A gripper's pneumatic cylinder, at up to 8 bar, needs a lid between the body's joint face at z 4.5 and the robot plate at z 0, 80 mm across, 1,500 a year, for dry cells. Three M8 bolts (60, 180, 300°) and two 4 mm pins (165, 345°) pass it at radius 35, six M4 countersunk screws hold it at radius 34.5 from 30° in steps of 60°, and switch leads run out at 0 and 120° from radius 35. The cylinder's mouth is 57 mm wide up to z 6.8 with a gasket round it, the piston's foot must stop at z 3 (the piston is 50 mm wide up to z 7, then 55.7), and two air holes 32.2 mm out at 240°, 6 mm to either side, take M3 plugs and seal to the plate with 3 × 1.5 O-rings, the one at −6 also feeding the cylinder by a channel in the body, 3 mm wide and up to z 6.8, under which the gasket is open.

The lid is round with features on both faces, so it is turned from 7075-T6 bar, drilled and notched, then hard anodised because the piston lands on it.

Its flat rim bears on the body metal on metal, so the joint height does not depend on the gasket. A spigot of 56.7 mm enters the 57 mm mouth with 0.3 mm of play. It ends at z 6.5, 0.5 mm under the piston's wide rim, and its 52 mm inside clears the 50 mm body of the piston. The floor inside lies at z 3 and is the stop.

The O-ring seats are 1.15 mm deep, so the plate squeezes the 1.5 mm cord by 0.35. They are 5.9 mm wide and pinch the 6 mm rings, which then stay in place until the gripper is mounted. The pin holes are 4.2 mm, just clear of the pins. A 3 mm notch in the spigot lets the air in from the hole at −6.

The part in FreeCAD (millimetres):

```python
"""Bottom cover."""

import FreeCAD as App
import Part
from FreeCAD import Vector

BODY_D = 80
BODY_R = BODY_D / 2
JOINT_Z = 4.5                       # joint of housing and bottom cover
BOLT_ANGLES = (60, 180, 300)
SENSOR_ANGLES = (0, 120)
EDGE = 0.3
BOLT_R = 35                         # robot side: 3 x M8 from below or M6 ISO 4762 from above, on PCD 70
SENSOR_R = 35
LEAD_NOTCH_W = 5.5
BORE_MOUTH_D = 57
PORT_ANGLE, PORT_X, PORT_Y = 240, 32.2, 6           # risers from the direct ports
CHANNEL_L, CHANNEL_W = 7, 3
PLUG_M = 3
PORT_RING_SINK = 1.15
PORT_SEAT_D = 5.9                                   # pinches the ring
BASE_FLOOR_Z = 3
SPIGOT_Z, SPIGOT_BORE, SPIGOT_PLAY = 6.5, 52, 0.3
BASE_SCREW_R, BASE_SCREW_ANGLES = 34.5, (30, 90, 150, 210, 270, 330)        # outside the gasket, metal on metal
BASE_SCREW_SINK = 0.2
BASE_SCREW_HOLE, BASE_SCREW_HEAD = 4.5, 8.96                                # ISO 10642 M4
BOLT_HOLE_D = 8.4                                   # ISO 273 fine for M8
DOWEL_ANGLES = (165, 345)
DOWEL_HOLE_D = 4.2


def around(angles, shape):
    """One shape, repeated at these angles about the gripper's axis."""
    return [shape.rotated(Vector(0, 0, 0), Vector(0, 0, 1), angle) for angle in angles]


def drilled(d, depth, x, y=0):
    """A hole up from the underside."""
    return Part.makeCylinder(d / 2, depth, Vector(x, y, 0))


def countersunk(d, head, depth, x):
    sink = Part.makeCone(head / 2, d / 2, (head - d) / 2, Vector(x, 0, 0))
    return drilled(d, depth, x).fuse(sink)


def open_slots(angles, centre_r, width, depth):
    """Round-ended slots that run out through the rim."""
    r, end = width / 2, centre_r + BODY_R
    arc = Part.Arc(Vector(centre_r, r, 0), Vector(centre_r - r, 0, 0), Vector(centre_r, -r, 0))
    sides = Part.makePolygon([
        Vector(centre_r, -r, 0), Vector(end, -r, 0), Vector(end, r, 0), Vector(centre_r, r, 0)])
    profile = Part.Face(Part.Wire([arc.toShape()] + sides.Edges))
    return around(angles, profile.extrude(Vector(0, 0, depth)))


def section(points):
    """A half section of (radius, z) points, to revolve about z."""
    corners = [Vector(r, 0, z) for r, z in points]
    return Part.Face(Part.makePolygon(corners + corners[:1]))


spigot = (BORE_MOUTH_D - SPIGOT_PLAY) / 2

# Turned plate: it bears on the housing's joint face, which sets the gasket's squeeze; the spigot enters the bore's mouth
cover = section([
    (0, 0), (BODY_R - EDGE, 0), (BODY_R, EDGE), (BODY_R, JOINT_Z),
    (spigot, JOINT_Z), (spigot, SPIGOT_Z - EDGE), (spigot - EDGE, SPIGOT_Z), (SPIGOT_BORE / 2, SPIGOT_Z),
    (SPIGOT_BORE / 2, BASE_FLOOR_Z), (0, BASE_FLOOR_Z)]).revolve(Vector(0, 0, 0), Vector(0, 0, 1), 360)

cuts = around(BOLT_ANGLES, drilled(BOLT_HOLE_D, JOINT_Z, BOLT_R))
cuts += around(DOWEL_ANGLES, drilled(DOWEL_HOLE_D, JOINT_Z, BOLT_R))
cuts += around(BASE_SCREW_ANGLES, countersunk(
    BASE_SCREW_HOLE, BASE_SCREW_HEAD + 2 * BASE_SCREW_SINK, JOINT_Z, BASE_SCREW_R))
cuts += open_slots(SENSOR_ANGLES, SENSOR_R, LEAD_NOTCH_W, JOINT_Z)

# Direct ports, M3, with seats for their O-rings; a notch in the spigot lets port A's air in
for y in (-PORT_Y, PORT_Y):
    port = drilled(PLUG_M, JOINT_Z, PORT_X, y).fuse(drilled(PORT_SEAT_D, PORT_RING_SINK, PORT_X, y))
    cuts += around([PORT_ANGLE], port)
notch = Part.makeBox(
    CHANNEL_L, CHANNEL_W, SPIGOT_Z - JOINT_Z,
    Vector(SPIGOT_BORE / 2 - CHANNEL_L / 2, -PORT_Y - CHANNEL_W / 2, JOINT_Z))
cuts += around([PORT_ANGLE], notch)

for tool in cuts:
    cover = cover.cut(tool)

result = cover.removeSplitter()
Part.show(result)
```
